This plate carries a model airplane's landing gear unit on two wing rails and stops the leg when it is down. From the centre of its underside (x across, y rearward), the rails take 3 mm countersunk screws at (±18, ±16), and their seat is 50 x 45 mm. The unit's case below has two dowels, 2.3 mm across and 0.9 mm high with a 0.3 mm chamfer at the tip, at (±8.3, 8.9), and takes 2.2 mm countersunk screws with 3.8 mm heads at (±9.5, -10.2) and (±6, 12.5). A block 13 mm wide swings up through the plate, and the leg folds out through its front edge; the block's back must land at y 6.1, within 0.07 mm of true to the plate's dowel holes, with up to 1,140 N rearward. No screw head may stand above the outer face. It works outdoors in dew, and 20,000 are needed a year.

The stop decides the material. In 2 mm 6061-T6 the block presses on 13 x 2 mm, so 1,140 N gives 44 MPa. The plate is stamped from strip and the notch's end shaved square, since a stamped edge breaks away over part of its thickness and would not bear on the full 2 mm. It is then drilled and countersunk in a jig that locates on the stop, and anodised against the dew.

The notch is 14 mm wide, 0.5 mm clear of the block on each side. Its inner corners are R0.5, which leaves the full 13 mm of its end flat. It runs out through the front edge to let the leg fold.

The outline is 44 x 40 mm with R4 corners centred on the rail screws. That leaves 0.8 mm of metal outside each 6.4 mm countersink, which is 1.5 mm deep in the 2 mm plate. The case screws' countersinks are 4.4 mm across, though the heads measure 3.8 mm: the cone of an ISO 7050 ST2.2 head, carried on past its blunt edge, runs to 4.4 mm, so in a 4 mm countersink the head could stand 0.2 mm above the outer face. The 4.4 mm countersinks leave 0.3 mm of metal beside the notch. The dowel holes are 2.5 mm and blind: 0.8 mm deep plus the drill's point, so the outer face stays closed. They leave the 2.3 mm dowels 0.1 mm of play each way, so on the unit the stop can lie up to 0.17 mm out.

The part in build123d (millimetres):

```python
"""Mounting plate."""

from math import radians, tan
from build123d import *

PLATE_W, PLATE_L, PLATE_T, PLATE_R = 44, 40, 2, 4
MOUNT_PITCH = (36, 32)
MOUNT_HOLE, MOUNT_SINK = 3.4, 6.4  # for 3 mm countersunk screws into the airframe's rails
NOTCH_W, NOTCH_R = 14, 0.5
SIDE_SCREW, REAR_SCREW = (9.5, -10.2), (6, 12.5)
PLATE_SCREWS = [(side * x, y) for x, y in (SIDE_SCREW, REAR_SCREW) for side in (-1, 1)]
PLATE_HOLE, PLATE_SINK = 2.4, 4.4  # for ISO 7050 ST2.2 screws: the head is 3.8 across, but its cone runs to 4.4
DOWEL_AT = (8.3, 8.9)
DOWEL_HOLE, DOWEL_DEPTH = 2.5, 0.8
PIVOT_Y = -2.3
BLOCK_TOP = 8.4
NOTCH_END = PIVOT_Y + BLOCK_TOP  # the end of the plate's notch is the gear-down stop: the block's back, which is its top with the gear up, lands on it


def turned(*points):
    """A solid of revolution about Z from an outline of (radius, z)."""
    with BuildPart(mode=Mode.PRIVATE) as part:
        with BuildSketch(Plane.XZ):
            with BuildLine():
                Polyline(*points, close=True)
            make_face()
        revolve(axis=Axis.Z)
    return part.part


with BuildPart() as plate:
    with BuildSketch() as outline:
        RectangleRounded(PLATE_W, PLATE_L, PLATE_R)
        with Locations((0, NOTCH_END)):
            Rectangle(NOTCH_W, PLATE_L, align=(Align.CENTER, Align.MAX), mode=Mode.SUBTRACT)
        fillet(outline.vertices().filter_by_position(Axis.X, -NOTCH_W, NOTCH_W), NOTCH_R)
    extrude(amount=PLATE_T)
    with Locations((0, 0, PLATE_T)):
        with GridLocations(*MOUNT_PITCH, 2, 2):
            CounterSinkHole(MOUNT_HOLE / 2, MOUNT_SINK / 2, counter_sink_angle=90)
        with Locations(*PLATE_SCREWS):
            CounterSinkHole(PLATE_HOLE / 2, PLATE_SINK / 2, counter_sink_angle=90)
    with Locations(*[(side * DOWEL_AT[0], DOWEL_AT[1]) for side in (-1, 1)]):
        bore = DOWEL_HOLE / 2
        add(turned((0, 0), (bore, 0), (bore, DOWEL_DEPTH), (0, DOWEL_DEPTH + bore / tan(radians(59)))), mode=Mode.SUBTRACT)

result = plate.part
```
